The thumb of our artificial hand is a hollow casting whose round root turns in a socket of the palm. Something has to reach inside that root and carry its axle.

Take the thumb's centre as zero, with x across the palm toward the little finger, y toward the wrist and z out of the palm. The axle passes through zero. Toward +x it rises 20° and leans 8° toward the wrist. It runs in a bronze bush, 6 mm outside and 13.9 mm long. The opening in the thumb is 14 mm wide.

The palm gives a downward-facing seat at z = -2.5 mm, from y = 18 to 32 mm, in a groove 6.4 mm wide and 1.5 mm deep. Screws can come through the palm from above at y = 22 and 28.5 mm.

Rod and pinch together load the axle with up to 205 N. The thumb swings 34° in all and must come out for repair. Thirteen hands a year, as light as possible.

The bracket is a narrow arm with an eye at one end and a flat foot at the other. It is milled from 7075-T6 and anodised.

It is 6.35 mm wide, a standard plate thickness. That fits the 6.4 mm groove, whose sides stop the arm from turning, so the screws don't have to. The thumb's opening is square to the axle, so the arm stands askew in it, and about 2 mm is left on each side where they come closest.

The foot is 5 mm thick and lies against the seat. Two M2.5 threads run right through it, so the screws go in from the palm side and the bracket comes free when they are out.

The eye is 11 mm across for a 6 mm bore. That looks generous, but the bore runs askew by 20° and 8°, and where it leaves the flanks only about 1 mm of wall remains.

The axle's load runs mostly along the arm, 5 mm above its middle. That bends the 6.35 × 5 mm section with 205 × 5 = 1025 N mm, which gives 39 MPa. Even square to the arm, 18 mm from the seat's edge, the load would give about 140 MPa, and 7075-T6 yields near 500 MPa, so stiffness and thread length set the thickness.

The model, in CadQuery:

```python
"""Thumb bracket. Its origin is the thumb's centre."""

import math
import cadquery as cq

THUMB_AT = cq.Vector(-18, -52, 37)
AXLE_TILT, AXLE_YAW = 20, 8  # the axle lies askew, so that the thumb comes down between index and middle finger
THUMB_BUSH = 6
THUMB_EYE = 5.5
ARM_W = 6.35
ARM_Z = (29.5, 34.5)
ARM_KNEE = 13
ARM_END = -20.5
ARM_SCREWS = (-23.5, -30)
SCREW_D = 2.5


def xy(p):
    return p.real, p.imag


low, high = (z - THUMB_AT.z for z in ARM_Z)
end = ARM_END - THUMB_AT.y

# the eye and the knee are joined by their tangents; the upper one ends at the arm's top
knee, knee_r = complex(ARM_KNEE, (low + high) / 2), (high - low) / 2
along = knee / abs(knee)
spread = math.acos((THUMB_EYE - knee_r) / abs(knee))
under, over = (along * complex(math.cos(spread), s * math.sin(spread)) for s in (-1, 1))
eye_top, knee_top = THUMB_EYE * over, knee + knee_r * over
corner = eye_top + (knee_top - eye_top) * (high - eye_top.imag) / (knee_top - eye_top).imag

body = (
    cq.Workplane("YZ")
    .moveTo(*xy(THUMB_EYE * under))
    .lineTo(*xy(knee + knee_r * under))
    .tangentArcPoint((ARM_KNEE, low), relative=False)
    .lineTo(end, low)
    .lineTo(end, high)
    .lineTo(*xy(corner))
    .lineTo(*xy(eye_top))
    .threePointArc(xy(-THUMB_EYE * along), xy(THUMB_EYE * under))
    .close()
    .extrude(ARM_W / 2, both=True)
)

axle = (
    cq.Workplane("YZ")
    .circle(THUMB_BUSH / 2)
    .extrude(10, both=True)
    .rotate((0, 0, 0), (0, 0, 1), AXLE_YAW)
    .rotate((0, 0, 0), (0, 1, 0), -AXLE_TILT)
)

# threads at their major diameter
screws = (
    cq.Workplane("XY", origin=(0, 0, low))
    .pushPoints([(0, y - THUMB_AT.y) for y in ARM_SCREWS])
    .circle(SCREW_D / 2)
    .extrude(high - low)
)

result = body.cut(axle).cut(screws)
```
